- Cools a 720 W drill motor: draws air forward over the windings and throws it out through side vents.
- Datum: the rear face of the front bearing, 22 mm across. Positions run rearward.
- Vents from 2 to 14 mm, in a housing 65 mm across inside.
- Moulded on a knurled brass bush, 12 mm outside, 10 mm bore, lying from 2 to 11 mm.
- An insulating sleeve on the shaft, 14.4 mm across, starts at 11.5 mm. The windings start at 19 mm.
- Must clear the bearing and the windings.
- Speed: 28,000 rpm free, in warm, dusty air.
- Quantity: 100,000 a year.

Speed decides most of it. At 58.5 mm across, the rim moves at 86 m/s, and rim stress is about 1,360 kg/m³ x 86² = 10 MPa. PA6-GF30 bears that, and the diameter leaves 3.25 mm to the housing.

The disc thins from 1.5 mm to 1 mm at the rim and is dished by 16°. Thirty radial blades stand about 6.5 to 7 mm tall on the side facing the windings. Being radial, they are loaded by their own mass in their own plane, where they are stiffest. They start at 17 mm radius, which leaves an open eye for the air, and end 6 mm short of the windings.

It is injection moulded over its bush and parts at the rim. Blades and ribs have 1° of draft. The hub is cored out to keep its walls thin, and twelve ribs on the front bridge the groove between hub and ring.

The hub's nose stops 1 mm from the bearing. The blade roots are sharp, so they need a spin test.

The part in CadQuery (millimetres):

```python
"""Fan, built along z, which runs rearward. The brief's datum, the rear face of the front bearing, is at z = -34."""

import math

import cadquery as cq

BODY_START = -23
BUSH_BORE, BUSH_D, BUSH_L = 10, 12, 9  # the brass bush
HUB_MOUTH = BUSH_BORE + 1
FAN_D, FAN_FRONT, FAN_WALL, FAN_FILLET, RIM, DISH = 58.5, -32.3, 1.5, 0.5, 1, 16
BLADES = 30
BLADE_T = 1.3
BLADE_OUT = 28.7
BLADE_TIP = -24.4
BLADE_IN = 17
BAND_IN, BAND_OUT, BAND_FRONT = 13.2, 15.2, -31.4
HUB_R, HUB_FRONT, HUB_ROUND, STEP_R, STEP_FRONT = 8.2, -33, 1.8, 10, -30.3
GROOVE_FLOOR, HUB_WALL = -26, 1.3
RIBS, RIB_T, RIB_END, RIB_PHASE = 12, 1.3, 20, 1
DRAFT, LEAN = 1, 0.15  # degrees on blades and ribs; mm on the round walls


def dish(radius):
    """z of the fan's front face."""
    return FAN_FRONT + (FAN_D / 2 - RIM - radius) * math.tan(math.radians(DISH))


def vane(outline, thickness, root, tip):
    """A radial blade or rib that thins from z = root to z = tip."""
    thick = thickness / 2
    thin = thick - abs(tip - root) * math.tan(math.radians(DRAFT))
    wedge = (
        cq.Workplane("YZ")
        .polyline([(-thick, root), (thick, root), (thin, tip), (-thin, tip)])
        .close()
        .extrude(FAN_D / 2)
    )
    return cq.Workplane("XZ").polyline(outline).close().extrude(thickness, both=True).intersect(wedge)


def at(points):
    """Picks the sketch vertices that lie on the given points."""
    return lambda v: any(math.dist((v.X, v.Y), point) < 1e-4 for point in points)


rim, bore, back = FAN_D / 2, BUSH_D / 2, GROOVE_FLOOR + FAN_WALL
skirt, roof, sunk = STEP_R - FAN_WALL, STEP_FRONT + FAN_WALL, RIM / 2
blade = vane([(BLADE_IN, dish(BLADE_IN) + sunk), (BLADE_OUT + LEAN, FAN_FRONT + sunk), (BLADE_OUT, BLADE_TIP),
              (BLADE_IN + LEAN, BLADE_TIP + dish(BLADE_IN) - dish(BLADE_OUT))], BLADE_T, FAN_FRONT, 0)
rib = vane([(STEP_R - sunk, STEP_FRONT + sunk), (BAND_IN + sunk, STEP_FRONT), (BAND_OUT - sunk, BAND_FRONT + sunk),
            (RIB_END, dish(RIB_END) + LEAN), (BAND_OUT - sunk, dish(BAND_OUT) + sunk),
            (BAND_IN + sunk, GROOVE_FLOOR + sunk), (STEP_R - sunk, GROOVE_FLOOR + sunk)], RIB_T, back, FAN_FRONT)
seat = [(bore, BODY_START), (bore, BODY_START - BUSH_L), (HUB_MOUTH / 2, BODY_START - BUSH_L), (HUB_MOUTH / 2 + LEAN, HUB_FRONT)]
hub_edge = (HUB_R, HUB_FRONT)
corners = [(HUB_R + 3 * LEAN, STEP_FRONT), (STEP_R, STEP_FRONT), (STEP_R + LEAN, GROOVE_FLOOR), (BAND_IN - LEAN, GROOVE_FLOOR),
           (BAND_IN, BAND_FRONT), (BAND_OUT, BAND_FRONT), (BAND_OUT + LEAN, dish(BAND_OUT)), (rim - RIM, FAN_FRONT),
           (rim, FAN_FRONT), (rim, FAN_FRONT + RIM), (BAND_OUT, dish(BAND_OUT) + FAN_WALL), (BAND_OUT - sunk, back),
           (skirt + LEAN, back), (skirt, roof), (bore + HUB_WALL + LEAN, roof)]
web = (
    cq.Sketch()
    .polygon([*seat, hub_edge, *corners, (bore + HUB_WALL, BODY_START), seat[0]])
    .vertices().filter(at([hub_edge])).fillet(HUB_ROUND)
    .reset()
    .vertices().filter(at([corner for corner in corners if corner != (rim, FAN_FRONT + RIM)])).fillet(FAN_FILLET)
    .reset()
)
blades = cq.Workplane("XY").polarArray(0, 0, 360, BLADES).eachpoint(lambda loc: blade.val().moved(loc))
ribs = cq.Workplane("XY").polarArray(0, RIB_PHASE, 360, RIBS).eachpoint(lambda loc: rib.val().moved(loc))
fan = (
    cq.Workplane("XZ")
    .placeSketch(web)
    .revolve(360, (0, 0, 0), (0, 1, 0))
    .union(blades)
    .union(ribs)
)

result = fan
```
